Design a cap that hides the screws in the middle of a robotic mower's wheel. It stands on a flat plastic floor 3.5 mm thick, inside a dish 83 mm across at the floor and 106 mm at the wheel's outer face. The floor has three slots, 3.8 mm radially by 9 mm at its underside, centred 37.75 mm from the axis and 120° apart. Their sides lean in by 1°, to 3.64 by 8.84 mm at the floor's top. Screw heads rise 5.7 mm above the floor. The wheel's outer face is 7.5 mm above the floor, and the cap may stand 5 mm proud of it. Hedges brush it, so it must hold against a pull of 20 N, yet come off by hand for service. It sees sun, rain and -10 to 50 °C; 120,000 are needed each year.

No tool and no loose fastener: the cap snaps into the three slots with hooks of its own. ASA keeps its colour in the sun and is springy enough for that, and injection moulding makes cap and hooks in one shot.

The cap is 79 mm across and 11.5 mm high, so it stands 4 mm proud of the wheel. Its roof is 3 mm thick and clears the highest screw by 2.8 mm.

Slots in the skirt free each hook over about 10.5 mm. A hook is 1.5 mm thick and its barb must bend in 0.53 mm to pass the slot's narrower top, a strain of 1.5 × 1.5 × 0.53 / 10.5² = 1.1%, which ASA takes repeatedly. The barb's upper side slopes, so a pull releases it; I estimate 30 N for the three, to be tested. The hooks narrow by 4° a side toward their tips, so that the mould's halves can shut along them without slides.

CAD program (build123d, mm):

```python
"""Hub cap. z runs outward along the wheel's axis from the wheel's inner face; the cap stands on the floor at z = 43.5."""

import math
from build123d import *

STOUT = 3.0  # the cap's roof
HEAVY = 3.5  # thickness of the wheel's floor
DRAFT = 1.0
SHUT_OFF = 4  # lean of edges along which the mould's halves shut on each other
WHEEL_W = 51
CAP_R = 39.5
DISH_Z = 40
ALONG_Y = Plane.XZ  # sketches in x, z; heights are -y


def tan(degrees):
    return math.tan(math.radians(degrees))


def oblong(width, height, radius=0, at=(0, 0)):
    return [(at[0] + i * width / 2, at[1] + j * height / 2, radius) for i, j in ((1, -1), (1, 1), (-1, 1), (-1, -1))]


def outline(corners, z=0, grow=0):
    """The closed wire through corners (x, y, radius), moved outward by grow."""
    points = [Vector(c[0], c[1], z) for c in corners]
    hand = math.copysign(1, sum(a.cross(b).Z for a, b in zip(points, points[1:] + points[:1])))
    stops = []
    for k, p in enumerate(points):
        a, b = (p - points[k - 1]).normalized(), (points[(k + 1) % len(points)] - p).normalized()
        turn = math.atan2(a.cross(b).Z, a.dot(b))
        p += Vector(a.Y + b.Y, -a.X - b.X) * (hand * grow / (1 + a.dot(b)))
        if len(corners[k]) > 2 and corners[k][2]:
            r = max(corners[k][2] + grow * hand * math.copysign(1, turn), 0.3)
            leg = r * abs(math.tan(turn / 2))
            stops.append((p - a * leg, p + (b - a).normalized() * (r / math.cos(turn / 2) - r), p + b * leg))
        else:
            stops.append((p,))
    edges = []
    for here, there in zip(stops, stops[1:] + stops[:1]):
        edges += [Edge.make_three_point_arc(*here)] if len(here) > 1 else []
        edges.append(Edge.make_line(here[-1], there[0]))
    return Wire(edges)


def stack(*levels, at=Plane.XY):
    """A ruled solid through levels (corners, z, grow)."""
    return at * Solid.make_loft([outline(*level) for level in levels], ruled=True)


def prism(corners, z0, z1, grow=0, draft=DRAFT, at=Plane.XY):
    """An outline at z0, drawn to z1 with its sides leaning in by draft."""
    if not draft:
        return at * Solid.extrude(Face(outline(corners, z0, grow)), (0, 0, z1 - z0))
    return stack((corners, z0, grow), (corners, z1, grow - abs(z1 - z0) * tan(draft)), at=at)


def turned(profile, xy=(0, 0), at=Plane.XY):
    """A section (r, z, corner radius) revolved about the upright through xy."""
    return at * (Pos(*xy) * Solid.revolve(Plane.XZ * Face(outline(profile)), 360, Axis.Z))


def common(first, *others):
    """What all the solids share."""
    for other in others:
        first = Compound((first & other).solids())
    return first


def cut(*shapes):
    add([solid for shape in shapes for solid in shape.solids()], mode=Mode.SUBTRACT)


def join(*shapes):
    add([solid for shape in shapes for solid in shape.solids()])


CAP_HOOKS = (60, 180, 300)
HOOK_W = 8.1


def cap_slots():
    return [Rot(0, 0, a) * prism(oblong(8, 2.4, 0, (CAP_R, y)), DISH_Z, WHEEL_W - 1, draft=4) for a in CAP_HOOKS for y in (-5.15, 5.15)]


def hook_taper(depth, end, out=0):
    """The sides of a hook, which narrows toward its tip."""
    return prism(oblong(depth, HOOK_W, 0, (CAP_R + out, 0)), DISH_Z + HEAVY + 1, end, draft=SHUT_OFF)


floor, top, r = DISH_Z + HEAVY, WHEEL_W + 4, CAP_R
with BuildPart() as cap:
    join(turned([(r - 1.5, floor), (r, floor), (r - 0.4, top - 3), (r - 3, top - 0.4), (35, top - 0.4), (34.8, top - 1), (34, top - 1), (33.8, top), (0, top),
                 (0, top - STOUT), (r - 3.8, top - STOUT), (r - 1.85, top - 4.6)]))
    # Three hooks, cut free from the skirt, snap behind the wheel's floor and let go at about 30 N
    cut(*cap_slots())
    hook = [(r - 1.5, floor + 0.1), (r + 0.02, floor + 0.1), (r + 0.06, DISH_Z - 0.02), (r + 0.6, DISH_Z - 0.5), (r + 0.6, DISH_Z - 1), (r - 0.4, DISH_Z - 3), (r - 1.35, DISH_Z - 3)]
    join(*(Rot(0, 0, a) * common(prism(hook, -HOOK_W, HOOK_W, 0, 0, ALONG_Y), hook_taper(8, DISH_Z - 4)) for a in CAP_HOOKS))

result = cap.part
```
